A gripper has to come off its robot arm without anyone reaching the arm's own bolts. This adapter stays on the arm, and the gripper's housing slides over it along the axis.

Requirements, from the arm's face and centre:
- Arm side: ISO 9409-1-50-4-M6, with four M6 at 45° on a 50 mm circle, a 31.5 mm centring bore and a 6 mm dowel on the same circle, straight below centre.
- Housing side: four M4 countersunk screws, two from above and two from below, 10 and 19.5 mm from the arm's face. They reach inward to 13.2 mm from centre; the housing's inner walls there are at 19.15 mm.
- Room for it: 70 mm across, 26 mm high.
- Bending moment about 3 N m, in any direction.
- Orchard dew.
- Ten pieces a year.

The M6 heads must stay tight for months, so they bear on metal: aluminium 6061, milled from one block and anodised against dew.

A 5 mm plate carries the bolts. Its spigot is 31.48 mm across and 3 mm high, which centres it with 0.02 mm of play, and the dowel hole is 5.98 mm for a press fit. The outline is four lobes round the bolts, with a small lug for the dowel, which falls between two of them.

Two horns, 10 x 6.5 mm and 23.2 mm high, rise above and below centre and take two M4 threads each. The screws engage 19 - 13.2 = 5.8 mm. Bent sideways, each horn takes half the moment. Even if all of that reached the lower thread, it would give 1500 / (6.5 x (10³ - 4³) / 60) = 15 MPa, which is low for this alloy. Chamfered ends lead the housing on. A 24 mm bore saves about 10 g.

CAD program (build123d, mm):

```python
"""Arm flange. The arm's face is at z = 0."""

import math
from build123d import *

LEAD_IN = 0.5
LOBE_AT = 16.5
LOBE_R = 14.2
VALLEY_R = 8
FLANGE_PCD = 50
FLANGE_HOLE = 6.6
SPIGOT_D = 31.5
SPIGOT_H = 3
DOWEL_D = 6
SPIGOT_PLAY, DOWEL_GRIP, DOWEL_AT = 0.02, 0.02, (0, -FLANGE_PCD / 2)
FLANGE_T = 5
FLANGE_INSET = 4
FLANGE_BORE = 24
DOWEL_LUG_R = 5.5
DOWEL_BLEND = 4
HORN_W, HORN_T, HORN_AT, HORN_H, HORN_EDGE = 10, 6.5, 19, 23.2, 1
HORN_SCREWS, HORN_SEAT = (10, 19.5), 23.2  # from the arm's face, and from the axis
CENTRED_HIGH = (Align.CENTER, Align.CENTER, Align.MAX)


def facing(point, way):
    """The place at point whose Z looks along way."""
    return Location(Plane(point, z_dir=way))


def lobes(inset=0.0):
    """The housing's four-lobed outline."""
    with BuildSketch() as outline:
        with GridLocations(2 * LOBE_AT, 2 * LOBE_AT, 2, 2):
            Circle(LOBE_R - inset)
        valley = LOBE_AT + math.sqrt((LOBE_R + VALLEY_R) ** 2 - LOBE_AT ** 2)
        touch = (LOBE_R - inset) / (LOBE_R + VALLEY_R)
        with PolarLocations(0, 4):
            Rectangle(2 * (LOBE_AT + (valley - LOBE_AT) * touch), 2 * LOBE_AT * (1 - touch))
        Rectangle(2 * LOBE_AT, 2 * LOBE_AT)
        with PolarLocations(valley, 4):
            Circle(VALLEY_R + inset, mode=Mode.SUBTRACT)
    return outline.sketch


def flange_outline(play=0.0):
    """The housing's lobes set in, with a lug for the dowel blended into the lower valley."""
    lug, lobe = Vector(DOWEL_AT), Vector(LOBE_AT, -LOBE_AT)
    apart, from_lug, from_lobe = (lobe - lug).length, DOWEL_LUG_R + DOWEL_BLEND, LOBE_R - FLANGE_INSET + DOWEL_BLEND
    turn = math.degrees(math.acos((apart ** 2 + from_lug ** 2 - from_lobe ** 2) / (2 * apart * from_lug)))
    blend = lug + (lobe - lug).normalized().rotate(Axis.Z, -turn) * from_lug
    with BuildSketch() as outline:
        Polygon(lug, blend, lobe, (0, 0), align=None)
        with Locations(blend):
            Circle(DOWEL_BLEND - play, mode=Mode.SUBTRACT)
        mirror(about=Plane.YZ)
        with Locations(lug):
            Circle(DOWEL_LUG_R + play)
        add(lobes(FLANGE_INSET - play))
    return outline.sketch


def horn_outlines(play=0.0):
    with BuildSketch() as outlines:
        with GridLocations(0, 2 * HORN_AT - HORN_T, 1, 2):
            RectangleRounded(HORN_W + 2 * play, HORN_T + 2 * play, HORN_EDGE + play)
    return outlines.sketch


HORN_SCREW_PLACES = [facing((0, side * HORN_SEAT, z), (0, side, 0)) for side in (1, -1) for z in HORN_SCREWS]

with BuildPart() as flange:
    extrude(flange_outline(), amount=FLANGE_T, dir=(0, 0, 1))
    Cylinder((SPIGOT_D - SPIGOT_PLAY) / 2, SPIGOT_H, align=CENTRED_HIGH)
    chamfer(flange.edges().group_by(Axis.Z)[0], LEAD_IN)
    extrude(horn_outlines(), amount=HORN_H, dir=(0, 0, 1))
    chamfer(flange.edges().group_by(Axis.Z)[-1], LEAD_IN)
    with Locations((0, 0, FLANGE_T)):
        Hole(FLANGE_BORE / 2, FLANGE_T + SPIGOT_H)
        with PolarLocations(FLANGE_PCD / 2, 4, 45):
            Hole(FLANGE_HOLE / 2)
        with Locations(DOWEL_AT):
            Hole((DOWEL_D - DOWEL_GRIP) / 2)
    with Locations(*HORN_SCREW_PLACES):
        Hole(2, HORN_SEAT)  # M4

result = flange.part
```
